- Piston of the cylinder that shifts a truck's forks sideways.
- Works in a honed 45 mm tube, with 160 mm between its two end stops. It needs 120 mm of stroke.
- Rod: 25 mm, with a square end and an M16 thread.
- Fixing already chosen: an M16 x 50 cap screw, head 24 x 16 mm, on a sealing washer 24 x 1.5 mm.
- Seal set already chosen, double-acting: seat 35 mm in diameter and 16.4 wide, with a guide ring on each side, 4 wide on a 42.5 seat.
- Pressure up to 175 bar on either face: 27.8 kN pushing the rod, 19.2 kN pulling it.
- Mineral oil. 120 a year.

The stops and the stroke leave 160 - 120 = 40 mm for the piston, and everything has to fit in that length.

It is turned from continuous-cast iron bar, which is dense enough to hold oil and cuts cleanly. The outside is 44.2 mm, so 0.4 a side keeps iron off the tube and the guide rings do the running. The stepped seal groove sits in the middle, so the piston is guided equally both ways.

A recess 25.1 wide and 3 deep centres the rod. Pushing at 27.8 kN, the rod's end bears on 250 mm2, or 111 MPa. From the other side a 26 mm counterbore sinks the screw, whose head ends 0.5 below the face and never strikes the stop. The wall between counterbore and groove is 4.5 mm, the thinnest in the piece. Pulling puts 19.2 kN / 157 mm2 = 122 MPa in the screw.

The part in build123d (millimetres):

```python
"""Shift piston."""

from build123d import *

CLEARANCE = {3: 3.4, 4: 4.5, 5: 5.5, 6: 6.6, 8: 9, 10: 11, 12: 13.5, 16: 17.5}  # ISO 273, medium
SMALL = (45, 35, 52, 43)
SLIM = (45, 25, 52, 31)
LARGE = (65, 45, 72, 53)
ROD_SEAT = 3
SCREW_SEAT = 22
PISTON_H = 40
PISTON_SEALS = {SMALL[0]: (35, 16.4, 42.5, 4), LARGE[0]: (49, 20.5, 62, 4.2)}  # by bore: diameter and width of the groove, and of the step for a guide ring on each side of it


def profile(*points):
    """The half section of a round piece; a corner is (diameter, z) or (diameter, z, chamfer)."""
    rim = []
    for k, (d, z, *chamfer_size) in enumerate(points):
        here = Vector(d / 2, z)
        ways = [(Vector(n[0] / 2, n[1]) - here).normalized() for n in (points[k - 1], points[(k + 1) % len(points)])]
        rim += [here + way * chamfer_size[0] for way in ways] if chamfer_size else [here]
    with BuildSketch(Plane.XZ) as half:
        Polygon(*[(p.X, p.Y) for p in rim], align=None)
    return half.sketch


def about_middle(*points):
    """A piston's section, from one half of it: a corner is (diameter, distance from the middle)."""
    return [(d, PISTON_H / 2 - z) for d, z in points] + [(d, PISTON_H / 2 + z) for d, z in reversed(points)]


def seal_groove(bore, outside, tight=0):
    """The stepped groove of a double-acting piston seal, from that diameter down; tight: by how much the free seal is smaller than its floor."""
    floor, width, step, guide = PISTON_SEALS[bore]
    return about_middle((outside, width / 2 + guide), (step, width / 2 + guide), (step, width / 2), (floor - tight, width / 2))


size = SLIM

d, seat = size[0] - 0.8, size[1] + 0.1
with BuildPart() as p:
    revolve(profile((CLEARANCE[16], ROD_SEAT), (seat, ROD_SEAT), (seat, 0, 0.5), (d, 0, 1), *seal_groove(size[0], d),
                    (d, PISTON_H, 1), (26, PISTON_H, 0.5), (26, SCREW_SEAT), (CLEARANCE[16], SCREW_SEAT)))

result = p.part
```
